- Closes the bolt pocket in an outdoor cable hanger, for looks and against rain. Each hanger has two pockets, left and right, so 100,000 caps a year.
- Datum: pocket axis, z out from the wall.
- The pocket is 21.0 mm across at z 24, where a step narrows it to 19.9, and widens by 0.6° per side toward the front.
- The hanger's front is a round column of 51 mm radius at the height of the pocket axis, narrowing upward by 0.6° per side. Its upright axis lies 29 mm to the side of the pocket axis, at z 4. The cap should follow that surface.
- An M8 nut, 15 mm over its corners, and the bolt's end stand in the pocket, up to z 35.
- A notch in the pocket's lower edge takes a screwdriver: the cap comes out for service and goes back.
- Sun, rain, -25 to +40 °C.

It must hold by itself, come out with a screwdriver and go back in, so a rubbery material is right. TPU, injection moulded, gives grip without a separate seal.

- **Grip:** a ring 5 mm high at the foot is 0.5 mm larger than the pocket. Only this ring presses; the rest is slimmer and slides in freely.
- **Depth:** the foot stops on the step at z 24.
- **Face:** curved like the column and 0.3 mm below it, so no edge stands out.
- **Hollow:** at least 16.5 mm across, which clears the nut and the bolt's end. It also leaves an even wall of about 2 mm that can give when the ring is pressed in.
- **One tool:** turned half round, the same cap follows the column on the other side. Its taper then runs against the column's, so the face lies 0.1 to 0.5 mm below it; still no edge stands out.
- **Prying:** the screwdriver lifts the cap by a groove that faces the notch. With a smooth side it would find nothing to lift: the notch ends at z 39, and the ring's 0.3 mm ledge lies 10 mm deeper. The groove is 7 mm wide and 1 mm deep, from z 38 up to 2 mm short of the curved face, at the cap's lower side and, for the turned cap, at its upper side too. It starts 1 mm below the notch's floor, so a blade standing there finds it even if the cap sits a little high. That leaves 0.9 mm of wall, so the hollow stays closed; two small slides in the mould form the grooves. The lip above the groove is only 2 mm high, because a blade 4 mm wide and 0.8 mm thick has only about 0.8 mm of play in the notch: it can tilt 0.7 to 0.8 mm under this lip, but only 0.2 mm if the groove ended at z 41.

The model, in build123d:

```python
"""Bolt cap."""

from functools import cache
from math import radians, tan
from build123d import *

DRAFT = 0.6
SLOPE = tan(radians(DRAFT))
HANGER_TOP = 46
HANGER_BOTTOM = -148
NECK_R, NECK_FRONT = 51, 55
CAP_X = 29
CAP_Y = -25
CAP_D = 21
CAP_FOOT = 24
PRY_Z = 39  # floor of the hanger's notch for a screwdriver
LIFT_W, LIFT_FLOOR, LIFT_LIP = 7, 9.35, 2  # groove that the screwdriver lifts by; its floor is measured from the cap's axis
UP = (Align.CENTER, Align.CENTER, Align.MIN)


def peg(spots, d, root, tip, mode=Mode.ADD):
    """Drafted pins or holes along z, d across at the tip."""
    radii = [d / 2 + abs(tip - root) * SLOPE, d / 2]
    with Locations(*[(x, y, min(root, tip)) for x, y in spots]):
        Cone(*(radii if root < tip else radii[::-1]), abs(tip - root), align=UP, mode=mode)


@cache
def neck(inset):
    radii = [NECK_R - inset + (CAP_Y - y) * SLOPE for y in (HANGER_BOTTOM, HANGER_TOP)]
    return Solid.make_cone(*radii, HANGER_TOP - HANGER_BOTTOM, Plane((0, HANGER_BOTTOM, NECK_FRONT - NECK_R), (0, 0, -1), (0, 1, 0)))


with BuildPart() as hollow:
    peg([(0, 0)], CAP_D - 4.5, CAP_FOOT, NECK_FRONT)
    add(neck(2.3).moved(Pos(-CAP_X, -CAP_Y)), mode=Mode.INTERSECT)
with BuildPart() as grooves:  # one faces the notch whichever way round the cap is used
    with Locations((0, -LIFT_FLOOR - 1, PRY_Z - 1), (0, LIFT_FLOOR + 1, PRY_Z - 1)):
        Box(LIFT_W, 2, NECK_FRONT - PRY_Z, align=UP)
    add(neck(0.3).moved(Pos(-CAP_X, -CAP_Y, -LIFT_LIP)), mode=Mode.INTERSECT)
with BuildPart() as p:
    peg([(0, 0)], CAP_D - 0.6, CAP_FOOT + 5, NECK_FRONT)
    peg([(0, 0)], CAP_D + 0.5, CAP_FOOT + 5, CAP_FOOT)  # this ring grips in the pocket
    add(neck(0.3).moved(Pos(-CAP_X, -CAP_Y)), mode=Mode.INTERSECT)
    add(hollow.part, mode=Mode.SUBTRACT)
    add(grooves.part, mode=Mode.SUBTRACT)

result = p.part
```
